Where a wheel's bearing housing bolts to the 2 mm steel side wall of an outdoor vehicle, the wall needs reinforcement on its inside. All positions are from the axle's centre. The housing's flange is 108 mm across, cut to 72 mm high, and is held by four M8 bolts at ±38 mm lengthwise and ±25 mm vertically. A 55 mm barrel passes through the wall, with a 2.5 mm O-ring round it against the wall's inner face; a 61.5 mm step on the housing enters this part and presses on the ring through a 1.9 mm gap. The joint takes 102 N m of tipping and 60 N m of drive torque, both reversing. The tub's floor lies 38 mm below, and its flat part ends 61 mm toward the vehicle's end, where a 1.5 mm upright rib will be welded to this part's edge. The yearly need is 80.

Tipping puts 102 N m / 0.05 m = 2.0 kN on a pair of bolts, too much for a 2 mm wall to spread without flexing. A flat plate of 4 mm S235, welded to the wall, triples the thickness under the flange. It is only an outline with five holes, so it is laser-cut and needs no further work before welding.

It measures 120 × 70 mm. The length carries the weld past the 108 mm flange and brings the end to 60 mm from the axle, so the rib stands right where the floor's bend begins. The height leaves 3 mm to the floor. Corners of 14 mm radius avoid a sharp end to the weld.

The 62 mm bore does two jobs: it clears the housing's 61.5 mm step, and it forms the outer wall of the O-ring's groove. Thickness matters there too, because the step's length and these 4 mm set the ring's squeeze. The bolt holes are 9 mm.

The part in CadQuery (millimetres):

```python
"""Axle doubler."""

import cadquery as cq

PLATE = 4  # thickness
DOUBLER_L, DOUBLER_H, DOUBLER_CORNER = 120, 70, 14
CLEARANCE = {3: 3.4, 4: 4.5, 5: 5.5, 6: 6.6, 8: 9}
HOUSING_PITCH = (76, 50)
DOUBLER_BORE = 62


def corners(length, width):
    return [(a * length / 2, b * width / 2) for a in (-1, 1) for b in (-1, 1)]


HOUSING_BOLTS = corners(*HOUSING_PITCH)


def axle_holes(plate, bore, bolt):
    """For the housing's barrel and its four bolts"""
    return (
        plate.faces(">Z")
        .workplane(origin=(0, 0, 0))
        .hole(bore)
        .pushPoints(HOUSING_BOLTS)
        .hole(bolt)
    )


doubler = (
    cq.Workplane("XY")
    .box(DOUBLER_L, DOUBLER_H, PLATE, centered=(True, True, False))
    .edges("|Z")
    .fillet(DOUBLER_CORNER)
)
doubler = axle_holes(doubler, DOUBLER_BORE, CLEARANCE[8])

result = doubler
```
